Needed: a dry housing for the thruster motor of a 100 m underwater vehicle, 12 a year. It stands in flooded space, with 1.0 MPa outside.

Distances are aft from the hull's end face. That face has a 68 bore, 18 deep, and four M4 threads on a radius of 39.5. The stator, 50 across, is bonded in from 12 to 62; its windings, 46 across, reach 8 further each way. A 26 × 8 ball bearing lies from 136 to 144 and takes 170 N forward. Behind it a seal cartridge, 25.95 across with two O-rings, reaches 165; its last 4 mm are 26.9 across. A 27 mm bore circlip, 1.2 thick, holds it. The shaft is 16 across between motor and bearing.

The duct sits on the aft end at 170, in a 44.3 socket, on four M4 screws at radius 17.5. A bearing shield closes the fore end, 16 inside the hull, with a 49.97 pilot and four M3 screws at radius 28.5. Fairing lugs stand 45.5 from the axis near the face. The motor must lose its heat to the water.

Pressure, heat and alignment meet here, and one turned piece of 6061-T6 answers all three. It conducts the stator's heat to the water, and hard anodising protects it.

The can is 60 outside and 50 inside. Its 5 mm wall carries 1.0 × 30 / 5 = 6 MPa. Aft of the motor it narrows to a 44 neck that holds bearing and cartridge and fits the duct.

Stator bore and hull spigot are cut in one chucking, then neck and bearing seat. A shoulder with a 22 bore takes the bearing's 170 N. At depth the sea also presses the cartridge against the bearing's outer ring, over the 26 bore less the 10 shaft, with 1.0 × (531 − 79) = 452 N. The shoulder's 151 mm² carry both, 622 N, at about 4 MPa. The mouth is opened to 27 for the circlip, so the cartridge's O-rings pass the groove and enter the 26 bore undamaged.

The 67.94 spigot has two O-ring grooves. An 88 flange, 8 thick, clears the lugs by 1.5. Sea pressure on the 68 bore presses it home with 1.0 × 3,630 = 3.6 kN, so at depth the four M4 screws carry little.

The part in FreeCAD (millimetres):

```python
"""Motor housing. x runs forward along its axis, and the hull's end face lies at x = 242."""

import FreeCAD as App
import Part
from FreeCAD import Vector

CONE_SEAM_X = 246
TAIL_X = 352
FOUR = (0, 90, 180, 270)
PITCH = {3: 0.5, 4: 0.7}
CLEAR = {4: 4.5}
FACE_THREAD = 11.5
SHORT_THREAD = 8.5
X_AXIS = Vector(1, 0, 0)


def ring(x, r, rolls, facing):
    """Places round the X axis, as points and outward directions: forward (facing 1) or aft (-1)."""
    return [(App.Rotation(X_AXIS, roll).multVec(Vector(x, 0, r)), Vector(facing, 0, 0)) for roll in rolls]


HULL_D = 180
CONE_SEAM = CONE_SEAM_X - TAIL_X
CONE_SEAT_L = 4
MOTOR_PORT_D = 68
TAIL_FACE = CONE_SEAM - CONE_SEAT_L
MOTOR_SCREW_R = 39.5
BEARING_D = 26
BEARING_W = 8
NECK_X, NECK_D, NECK_BORE, AFT_BEARING_X, CAN_X, CAN_D, MOTOR_FLANGE_D, MOTOR_FLANGE_T = 72, 44, 22, 98, 162, 60, 88, 8
MOTOR_FACE_X, MOTOR_SPIGOT_D, MOTOR_END_X = TAIL_X + TAIL_FACE, MOTOR_PORT_D - 0.06, 258
MOTOR_FLANGE_X, BEARING_SEAT_X = MOTOR_FACE_X - MOTOR_FLANGE_T, AFT_BEARING_X + BEARING_W
MOTOR_GROOVES = (247.5, 252.5)
MOTOR_GROOVE_D = 64.8
MOTOR_GROOVE_W = 2.7
SEAL_FACE_X = 77
CLIP_BORE = 27
CLIP_BORE_END = 81
CLIP_GROOVE_D = 28.4
CLIP_GROOVE_W = 1.3
STATOR_X = 180
STATOR_D = 50
MOTOR_OUTSIDE = [(NECK_X, NECK_D - 1), (NECK_X + 0.5, NECK_D), (CAN_X - 14, NECK_D), (CAN_X, CAN_D), (MOTOR_FLANGE_X, CAN_D),
                 (MOTOR_FLANGE_X, MOTOR_FLANGE_D - 1), (MOTOR_FLANGE_X + 0.5, MOTOR_FLANGE_D), (MOTOR_FACE_X, MOTOR_FLANGE_D),
                 (MOTOR_FACE_X, MOTOR_SPIGOT_D), (MOTOR_END_X - 1.5, MOTOR_SPIGOT_D), (MOTOR_END_X, MOTOR_SPIGOT_D - 1.1)]
MOTOR_INSIDE = [(NECK_X, CLIP_BORE + 0.8), (NECK_X + 1, CLIP_BORE), (CLIP_BORE_END, CLIP_BORE), (CLIP_BORE_END + 1.5, BEARING_D),
                (BEARING_SEAT_X, BEARING_D), (BEARING_SEAT_X, NECK_BORE),
                (STATOR_X - 12, NECK_BORE), (STATOR_X - 12, STATOR_D - 2), (STATOR_X, STATOR_D - 2), (STATOR_X, STATOR_D),
                (MOTOR_END_X - 0.5, STATOR_D), (MOTOR_END_X, STATOR_D + 1)]
DUCT_SCREW_R, SHIELD_SCREW_R = 17.5, 28.5
MOTOR_FLANGE_SCREWS, DUCT_SCREWS = ring(MOTOR_FLANGE_X, MOTOR_SCREW_R, FOUR, -1), ring(NECK_X, DUCT_SCREW_R, FOUR, -1)
SHIELD_SCREWS = ring(MOTOR_END_X, SHIELD_SCREW_R, FOUR, 1)


def half_section(outside, inside):
    """What a lathe sees: the face between two profiles, along x."""
    loop = [*inside, *reversed(outside), inside[0]]
    return Part.Face(Part.makePolygon([Vector(x, d / 2, 0) for x, d in loop]))


def grooves(middles, root_d, width, outer_d=HULL_D):
    rings = []
    for x in middles:
        start = Vector(x - width / 2, 0, 0)
        outer = Part.makeCylinder(outer_d / 2, width, start, X_AXIS)
        rings.append(outer.cut(Part.makeCylinder(root_d / 2, width, start, X_AXIS)))
    return rings


def drilled(places, d, depth):
    return [Part.makeCylinder(d / 2, depth, point, -outward) for point, outward in places]


def tapped(places, size, depth):
    """Blind threads, drilled two pitches deeper."""
    return drilled(places, size, depth) + drilled(places, size - PITCH[size], depth + 2 * PITCH[size])


housing = half_section(MOTOR_OUTSIDE, MOTOR_INSIDE).revolve(Vector(0, 0, 0), X_AXIS, 360)
cutters = [
    *grooves(MOTOR_GROOVES, MOTOR_GROOVE_D, MOTOR_GROOVE_W),
    *grooves([SEAL_FACE_X - CLIP_GROOVE_W / 2], NECK_BORE, CLIP_GROOVE_W, CLIP_GROOVE_D),
    *drilled(MOTOR_FLANGE_SCREWS, CLEAR[4], MOTOR_FLANGE_T + 1),
    *tapped(DUCT_SCREWS, 4, FACE_THREAD),
    *tapped(SHIELD_SCREWS, 3, SHORT_THREAD),
]
for cutter in cutters:
    housing = housing.cut(cutter)

result = housing.removeSplitter()
Part.show(result)
```
